This moving piece joins guides and ball nut, under a fixed cover, to cheeks outside it. Datum: its centre, z 0 at the cheeks' lower edge.
- Risers, tops z 25.5: M5 screws (±60/±96,±81), 6 mm dowels (±78,83).
- Nut bracket, top z 25.5: M6 (±12,2/30), dowels (0,1), (0,31); 4.1 kN peak thrust.
- Cheeks, 254 long, rest at z 11.5, y ±108 to ±119; M5 into y ±119 at x ±71/±107, z 6.5; dowels (89,113.5), (−89,−113.5).
- Shields reach y ±97, z 23.5. Skirts end at y ±116, z 20, leaning in 15°. Cover underside z 47.5.
- On top: manifold M4 (±22,−45.5), chain hung below, M4 (18,50/60). Grease lines drop at (±34,±83), (−25,−2.5).
- Grease nipple: x 30, y 119, z 6.5.
- Hoses cross the +y side, x −40 to 9.
- Screws below need a key at (−53/−77,−8/40).
- 1,500 N down; 300 yearly.

The way out between shield and skirt sets the section: a deck over the shields, legs down behind the skirts, and feet out under the cheeks. The deck is 10 mm thick. The legs are 8 mm, from y 99 to 107, which clears the shield by 2 mm.

With the load over one side, all 1,500 N act 10.5 mm outside the leg's middle. Even where the hose notch leaves 205 mm of leg, that is about 8 MPa, so aluminium is ample and keeps this piece to about 1.6 kg.

I mill it from plate. Bracket and riser dowel holes are reamed from the same side. One bracket hole becomes a slot across the screw, so both dowels still bear the thrust.

Four 12 mm holes let a key through to the screws below. The grease way is drilled inside the leg, from the nipple up to the deck, so no pipe crosses the slot. Two 52 x 50 mm windows open the deck.

The part in CadQuery (millimetres):

```python
"""Lower carriage."""

from math import radians, tan
import cadquery as cq

STROKE = 300
OVERTRAVEL = 3  # from each end of the stroke to its buffer
TRAVEL = STROKE / 2 + OVERTRAVEL
SEAT_Z = 15
RAIL_Y = 97
BLOCK_X = 78
BLOCK_L = 77.5
BLOCK_H = 30
BLOCK_HOLES = [(sx * 18, sy * 16) for sx in (-1, 1) for sy in (-1, 1)]
BLOCKS = [(sx * BLOCK_X, sy * RAIL_Y) for sy in (-1, 1) for sx in (-1, 1)]
CARRIAGE_L = 254
TOOL_X = (71, 107)
CHEEK_Z = 60.5
LEDGE_Z = 72
CHEEK_SCREW_Z = 67
ARCH_X = [s * x for s in (-1, 1) for x in TOOL_X]
TONGUE_DOWEL = (89, 113.5)
BLOCK_Z = SEAT_Z + BLOCK_H
RISER_DOWEL_Y = 83
SLIDER_Z, SLIDER_Y = CHEEK_Z, 119
LEG_Y, DECK_Y, ROOF_Z, DECK_Z = 99, 107, 86, 96
DECK_WINDOW, DECK_WINDOW_AT, DECK_WINDOW_R = (52, 50), (87, -45), 10
KEY_HOLE_D = 12  # over the floating housing's screws, with the carriage run up to it
BLOCK_SCREW_GRIP = (4.5, 44.5)  # outer and inner row
DECK_WAY_X, DECK_WAY_Y, DECK_WAY_R = (-40, 9), 56, 8.5  # the hoses' notch in the deck, where they arch over the shield
GREASE_X = 30
GREASE_Z = 67
MANIFOLD_Y = -40
MANIFOLD_SCREW = (22, -5.5)
NUT_LINE_Y, NUT_LINE_HOLE = -2.5, 16  # where the nut's grease line comes up through the deck
BLOCK_LINE_Y, BLOCK_LINE_HOLE = 83, 12  # and the blocks' lines
ELBOW_H = 5
BLOCK_PORT_X = BLOCK_X - BLOCK_L / 2
OUTLET_X = BLOCK_PORT_X - ELBOW_H
SCREW_Y = 16
NUT_FLANGE_T = 10
BRACKET_L = 40
BRACKET_SCREWS = [(sx * 12, sy * 14) for sx in (-1, 1) for sy in (-1, 1)]
BRACKET_DOWEL_Y = 15
NUT_FACE_X = -BRACKET_L / 2 - NUT_FLANGE_T
BUFFER_L = 16
BUFFER_SEAT = 4
FLOAT_L = 22
FLOAT_SCREW_Y = 24
TOE_SCREW_X = -24
FLOAT_X = -TRAVEL + NUT_FACE_X - BUFFER_L + BUFFER_SEAT - FLOAT_L / 2
CHAIN_Y = 55
CHAIN_X = 35
CHAIN_SCREWS = [(-17, -5), (-17, 5)]
PITCH = {2.5: 0.45, 3: 0.5, 4: 0.7, 5: 0.8, 6: 1, 8: 1.25, 10: 1.5}
CLEARANCE = {2.5: 2.9, 3: 3.4, 4: 4.5, 5: 5.5, 6: 6.6, 10: 11}
COUNTERBORE = {5: 10, 6: 11, 10: 18}
SUNK_HEAD = 2.24
DRILL_POINT = 140
Y = cq.Vector(0, 1, 0)
Z = cq.Vector(0, 0, 1)


def turned(*corners):
    """A body of revolution about z through (diameter, z) corners."""
    return cq.Workplane("XZ").polyline([(d / 2, z) for d, z in corners]).close().revolve(360, (0, 0), (0, 1)).val()


def drilling(d, depth, mouth, core=0, core_depth=0, head=0, head_depth=0):
    """One kind of hole. Depths count from the face; core is the drill ahead of a tap or reamer, none in a through hole, and mouth the diameter of the lead-in or countersink."""
    top = head or d
    corners = [(0, 0), (mouth, 0), (top, (top - mouth) / 2)]
    if head:
        corners += [(head, -head_depth), (d, -head_depth)]
    corners += [(d, -depth)]
    if core:
        corners += [(core, -depth), (core, -core_depth), (0, -core_depth - core / 2 / tan(radians(DRILL_POINT / 2)))]
    else:
        corners += [(0, -depth)]
    return turned(*corners)


def tapped(m, depth, through=False, core_depth=0):
    if through:
        return drilling(m, depth, m + 0.6)
    pitch = PITCH[m]
    return drilling(m, depth, m + 0.6, round((m - pitch) * 20) / 20, core_depth or depth + 2 * pitch)


def reamed(d, depth, through=False):
    mouth = round(d + 0.8, 1)
    if through:
        return drilling(d, depth, mouth)
    return drilling(d, depth, mouth, round(d - 0.2, 1), depth + 0.6)


def drilled(d, depth):
    return drilling(d, depth, d + 0.6)


def counterbored(m, depth, head_depth):
    return drilling(CLEARANCE[m], depth, COUNTERBORE[m] + 0.6, head=COUNTERBORE[m], head_depth=head_depth)


def countersunk(m, depth):
    return drilling(CLEARANCE[m], depth, SUNK_HEAD * m)


def drill(body, *patterns):
    """Cuts hole patterns in the body: holes of one kind at points on a face that looks along way."""
    for hole, way, points in patterns:
        holes = [hole.moved(cq.Location(cq.Plane(origin=p, normal=way))) for p in points]
        body = body.cut(cq.Workplane().newObject(holes))
    return body


def both_sides(half):
    return half + [(-u, v) for u, v in half[::-1]]


FLOAT_SCREWS, TOE_SCREWS = ([(FLOAT_X + x, SCREW_Y + s * FLOAT_SCREW_Y) for s in (-1, 1)] for x in (0, TOE_SCREW_X))
FIXED_CHAIN_SCREWS = [(CHAIN_X + x, CHAIN_Y + y) for x, y in CHAIN_SCREWS]
DOWEL_D = 6
DOWEL_PRESS = 0.015
DOWEL_PLAY, DOWEL_FLOAT, DOWEL_LEAD = 0.04, 0.5, 0.4  # across a slot, each way along it, and its lead-in
DOWEL_SLOT = DOWEL_D + DOWEL_PLAY  # locates one way and lets the piece be set the other way
FOOT_H, ROOF_H, DECK_H = LEDGE_Z - SLIDER_Z, ROOF_Z - SLIDER_Z, DECK_Z - SLIDER_Z
SLIDER_OUTLINE = both_sides([(LEG_Y, ROOF_H), (LEG_Y, 0), (SLIDER_Y, 0), (SLIDER_Y, FOOT_H), (DECK_Y, FOOT_H), (DECK_Y, DECK_H)])
BLOCK_SCREWS = [(x + u, y + v) for x, y in BLOCKS for u, v in BLOCK_HOLES]
INNER_BLOCK_SCREWS = [p for p in BLOCK_SCREWS if abs(p[1]) < RAIL_Y]
RISER_DOWELS = [(s * BLOCK_X, RISER_DOWEL_Y) for s in (-1, 1)]  # the far rail guides; the near risers find their own line
GREASE_Y = (LEG_Y + DECK_Y) / 2  # the far leg is drilled from the nipple up to the deck
NUT_PORT_X = NUT_FACE_X + NUT_FLANGE_T / 2
NUT_BRACKET_SCREWS = [(x, SCREW_Y + y) for x, y in BRACKET_SCREWS]
NUT_BRACKET_DOWELS = [(0, SCREW_Y + s * BRACKET_DOWEL_Y) for s in (-1, 1)]
MANIFOLD_SCREWS = [(s * MANIFOLD_SCREW[0], MANIFOLD_SCREW[1]) for s in (-1, 1)]
TONGUE_DOWELS = [(s * TONGUE_DOWEL[0], s * TONGUE_DOWEL[1]) for s in (-1, 1)]
TONGUE_DOWEL_SEAT = 7
DECK_T = DECK_Z - ROOF_Z
SLIDER_HOLES = {
    "inner block screws": (counterbored(5, DECK_T, DECK_Z - BLOCK_Z - BLOCK_SCREW_GRIP[1]), Z, [(*p, DECK_H) for p in INNER_BLOCK_SCREWS]),
    "bracket screws": (drilled(CLEARANCE[6], DECK_T), Z, [(*p, DECK_H) for p in NUT_BRACKET_SCREWS]),
    "floating housing's key holes": (drilled(KEY_HOLE_D, DECK_T), Z, [(x + TRAVEL, y, DECK_H) for x, y in FLOAT_SCREWS + TOE_SCREWS]),
    "grease way": (tapped(5, 7, core_depth=DECK_Z - GREASE_Z), Z, [(GREASE_X, GREASE_Y, DECK_H)]),
    "grease nipple": (tapped(6, 7, core_depth=SLIDER_Y - GREASE_Y), Y, [(GREASE_X, SLIDER_Y, GREASE_Z - SLIDER_Z)]),
    # The fourth block's line goes down through the hoses' notch.
    "blocks' grease lines": (drilled(BLOCK_LINE_HOLE, DECK_T), Z, [(sx * OUTLET_X, sy * BLOCK_LINE_Y, DECK_H) for sx, sy in ((-1, -1), (1, -1), (1, 1))]),
    "nut's grease line": (drilled(NUT_LINE_HOLE, DECK_T), Z, [(NUT_PORT_X, NUT_LINE_Y, DECK_H)]),
    "manifold screws": (tapped(4, DECK_T, True), Z, [(x, MANIFOLD_Y + y, DECK_H) for x, y in MANIFOLD_SCREWS]),
    "chain screws": (countersunk(4, DECK_T), Z, [(*p, DECK_H) for p in FIXED_CHAIN_SCREWS]),
    "tongue dowels": (reamed(DOWEL_D - DOWEL_PRESS, TONGUE_DOWEL_SEAT), Z, [(*p, FOOT_H) for p in TONGUE_DOWELS]),
    "bracket and riser dowels": (reamed(DOWEL_D, DECK_T, True), -Z, [(*p, ROOF_H) for p in NUT_BRACKET_DOWELS + RISER_DOWELS]),
    "far cheek screws": (tapped(5, 13), Y, [(x, SLIDER_Y, CHEEK_SCREW_Z - SLIDER_Z) for x in ARCH_X]),
    "near cheek screws": (tapped(5, 13), -Y, [(x, -SLIDER_Y, CHEEK_SCREW_Z - SLIDER_Z) for x in ARCH_X]),
}

slider = cq.Workplane("YZ").polyline(SLIDER_OUTLINE).close().extrude(CARRIAGE_L / 2, both=True)

for s in (-1, 1):
    window = (
        cq.Workplane("XY")
        .center(s * DECK_WINDOW_AT[0], DECK_WINDOW_AT[1])
        .rect(*DECK_WINDOW)
        .extrude(DECK_H)
        .edges("|Z")
        .fillet(DECK_WINDOW_R)
    )
    slider = slider.cut(window)

deck_way = (
    cq.Workplane("XY", origin=(DECK_WAY_X[0], DECK_WAY_Y, 0))
    .box(DECK_WAY_X[1] - DECK_WAY_X[0], SLIDER_Y + DECK_WAY_R - DECK_WAY_Y, DECK_H, centered=False)
    .edges("|Z and <Y")
    .fillet(DECK_WAY_R)
)
slider = slider.cut(deck_way)

slider = drill(slider, *SLIDER_HOLES.values())

# through the deck and across the screw, so both dowels bear its thrust
slot_face = cq.Workplane("XY", origin=(*NUT_BRACKET_DOWELS[1], DECK_H))
slot_mouth = DOWEL_SLOT + 2 * DOWEL_LEAD
slider = slider.cut(slot_face.slot2D(2 * DOWEL_FLOAT + DOWEL_SLOT, DOWEL_SLOT, 90).extrude(-(DECK_T + 0.5)))
slider = slider.cut(slot_face.slot2D(2 * DOWEL_FLOAT + slot_mouth, slot_mouth, 90).extrude(-2 * DOWEL_LEAD, taper=45))

result = slider
```
